Design the piston of a double-acting, spring-closed gripper cylinder. Heights from the mounting face, piston down; angles from +x; mm.

1. Bore Ø130; stroke 19.07 upward; 6.5 bar either side. The bore has a joint at 39, with lead-in up to 40.5, which no seal may cross.
2. Down, it lands at 6 on a step outside Ø114; the corner at the wall has a 1.5 radius. The ceiling is at 67. A Ø48 boss hangs to 53.07 and is the upper stop.
3. A Ø31.94 steel stem, guided by a bronze bush in the boss, ends at 29. An M12 screw from below clamps it with 47 kN; a 3 mm pin at R12, 0°, sets the angle.
4. Six spring pairs, Ø28.4, stand on Ø28.8 x 1 flanges with undersides at 8.5, at R46, 19° either side of 30, 150 and 270°. They push with up to 3,350 N.
5. A 10 x 2 magnet faces outward at 47°, height 33.

The piston must be deep enough to hold springs and stem, yet light, so it is turned from 7075-T6, milled and anodised.

The seal groove sits at 43.5, above the joint at both ends of the stroke. It takes a 3 mm O-ring with 13% squeeze. A groove at 12.5 holds a PTFE guide strip, and the skirt is Ø128.8, so with the stem's bush the metal stays off the bore.

A Ø50 recess goes down to 34. It swallows the boss, and its floor meets the boss after 19.07. The top then stops 0.4 below the ceiling.

Under the stem 7.5 of metal is clamped. The Ø25 counterbore takes a Ø24 washer, which brings the 47 kN down to about 147 MPa. A small groove round the screw hole takes an O-ring that seals the two air rooms from each other.

The spring pockets are Ø29 and leave 2.5 of floor. Neighbours are only 0.95 apart, but both are open to the same room. A 1 mm chamfer clears the cylinder's corner radius.

The model, in build123d:

```python
"""Piston."""

from build123d import *

SIDE_ANGLES = (30, 150, 270)
EDGE = 0.5
EDGE_BREAK = 0.3
REAM_STOCK, REAM_ROOM = 0.2, 1
STEM_D = 32
STEM_Z = 29
BORE_D = 130
PISTON_D, SKIRT_D = 129.6, 128.8  # stem bush and guide ring keep both off the bore
RING_D = 129.9
RING_T = 1.5
RING_Z, RING_GROOVE_W = 12.5, 10  # groove for 10 x 1.5 guide strip
PISTON_Z, CROWN_Z, PISTON_TOP = 6, 39.5, 47.5
HUB_D, HUB_Z = 50, 34  # the recess whose floor is the open stop
GLAND_W = 3.9
GLAND_DEPTH = 2.6
PISTON_SEAL_Z = 43.5
SCREW_SEAL, SCREW_GLAND_W, SCREW_GLAND_DEPTH = (15, 1.5), 2, 1.2  # two walls, as the pressure comes from either side
SCREW_GLAND_R = sum(SCREW_SEAL) / 2
WASHER_Z, PISTON_HOLE_D, PISTON_CBORE_D = 21.5, 12.5, 25
KEY_D = 3
KEY_R = 12
KEY_SUNK = 4
SPRING_R, SPRING_SPREAD, SPRING_POCKET_D = 46, 19, 29
SPRING_ANGLES = [side + way * SPRING_SPREAD for side in SIDE_ANGLES for way in (-1, 1)]
SPRING_Z = 9.5
SEAT_T = 1
POCKET_Z = SPRING_Z - SEAT_T
MAGNET_T = 2
MAGNET_Z = 33
MAGNET_R = 62.1
MAGNET_POCKET_D = 10.1
SKIRT_CHAMFER = 1
NOTCH_ANGLE = 47
UP = (Align.CENTER, Align.CENTER, Align.MIN)
DOWN = (Align.CENTER, Align.CENTER, Align.MAX)


def ring(r, angles, z=0):
    """Places on a circle, their x pointing outward."""
    return [Rot(0, 0, a) * Pos(r, 0, z) for a in angles]


def radial(r, angles, z):
    """The same on a face that looks outward."""
    return [place * Rot(0, 90, 0) for place in ring(r, angles, z)]


def blind(d, depth):
    Cylinder(d / 2, depth, align=DOWN, mode=Mode.SUBTRACT)


def sink(d, edge):
    Cone(d / 2, d / 2 + edge, edge, align=DOWN, mode=Mode.SUBTRACT)


def reamed(d, depth):
    blind(d, depth)
    blind(d - REAM_STOCK, depth + REAM_ROOM)


crown, skirt, stem = PISTON_D / 2, SKIRT_D / 2, STEM_D / 2
with BuildPart() as piston:
    with BuildSketch(Plane.XZ):
        Polygon((0, PISTON_Z), (skirt - SKIRT_CHAMFER, PISTON_Z), (skirt, PISTON_Z + SKIRT_CHAMFER), (skirt, CROWN_Z), (crown, CROWN_Z),
                (crown, PISTON_TOP - EDGE), (crown - EDGE, PISTON_TOP), (HUB_D / 2, PISTON_TOP), (HUB_D / 2, HUB_Z),
                (stem + EDGE, HUB_Z), (stem, HUB_Z - EDGE), (stem, STEM_Z), (0, STEM_Z), align=None)
        with Locations((BORE_D / 2, PISTON_SEAL_Z)):
            Rectangle(2 * GLAND_DEPTH, GLAND_W, mode=Mode.SUBTRACT)
        with Locations((RING_D / 2, RING_Z)):
            Rectangle(2 * RING_T, RING_GROOVE_W, mode=Mode.SUBTRACT)
        with Locations((SCREW_GLAND_R, STEM_Z)):
            Rectangle(SCREW_GLAND_W, 2 * SCREW_GLAND_DEPTH, mode=Mode.SUBTRACT)
    revolve(axis=Axis.Z)
    with Locations((0, 0, STEM_Z)):
        blind(PISTON_HOLE_D, STEM_Z)
    with Locations((0, 0, WASHER_Z)):
        blind(PISTON_CBORE_D, WASHER_Z)
    with Locations((KEY_R, 0, STEM_Z)):
        reamed(KEY_D, KEY_SUNK)
        sink(KEY_D, EDGE_BREAK)
    with Locations(ring(SPRING_R, SPRING_ANGLES, PISTON_TOP)):
        blind(SPRING_POCKET_D, PISTON_TOP - POCKET_Z)
        sink(SPRING_POCKET_D, EDGE)
    with Locations(radial(MAGNET_R, [NOTCH_ANGLE], MAGNET_Z)):
        Cylinder(MAGNET_POCKET_D / 2, 2 * MAGNET_T, align=UP, mode=Mode.SUBTRACT)

result = piston.part
```
